- Fastens one end of a host plug to its circuit board: it must hold by itself when pushed in, and permanently once soldered from below.
- Heights from the board's top.
- Board: 1.6 thick, round plated hole 1.5 across.
- Plug body: plastic, moulded round the upper end of this part. The block is 4 high and leaves a free pocket of 1.4 x 2.4 round the part up to 0.9.
- Two are used on each plug, together with locating pegs. A 60 N pull on the plug may put 30 N on each.
- Pushed in by hand or by a placing machine, so a few newtons at most.
- 40,000 a year.

The part has to spring once and then take solder. Phosphor bronze does both; it is blanked flat from 0.4 sheet, tumbled and tinned.

A T head, 2.6 wide and 0.8 high, sits in the plastic from 1.6 to 2.4 and can't be drawn out of it. Below, a 0.5 slit makes two prongs 0.35 wide. The slit ends at 0.7, inside the free pocket, so the prongs can bend over 2.45 mm.

The barbs measure 1.54 across. A 0.4 thick blade finds only 1.45 in a 1.5 round hole, so each prong gives about 0.05. That takes roughly 1.5 N of side force and 450 MPa at the root, which hard bronze bears.

The barbs' widest point lies 1.75 down, 0.15 below the board, where they spring out again. The tips reach 0.6 through for soldering, and they taper to find the hole.

CAD program (OpenSCAD, mm):

```openscad
// Fixing fork.

$fn = 96;

PLATE_T = 0.4;
LEG_W = 1.2;
LEG_L = 2.2;
WALL = 0.8;
FLARE_L = 0.5;
FORK_L = 2.6;
FORK_H = 2.4;
FORK_GAP = 0.5;
// a fork's barbs spring out under the board
LOCK_W = 1.54;
LOCK_Z = -1.75;
SLIT_Z = 0.7;

// A closed outline from its right half.
function symmetric(half) =
    concat(half, [for (i = [len(half) - 1 : -1 : 0]) [-half[i][0], half[i][1]]]);

FORK_OUTLINE = symmetric([
    [FORK_GAP / 2, SLIT_Z],
    [FORK_GAP / 2, -LEG_L],
    [LEG_W / 2, -LEG_L],
    [LOCK_W / 2, LOCK_Z],
    [LEG_W / 2, LOCK_Z + FLARE_L],
    [LEG_W / 2, SLIT_Z],
    [LOCK_W / 2, SLIT_Z],
    [LOCK_W / 2, FORK_H - WALL],
    [FORK_L / 2, FORK_H - WALL],
    [FORK_L / 2, FORK_H]
]);

rotate([90, 0, 90])
    linear_extrude(height = PLATE_T, center = true)
        polygon(FORK_OUTLINE);
```
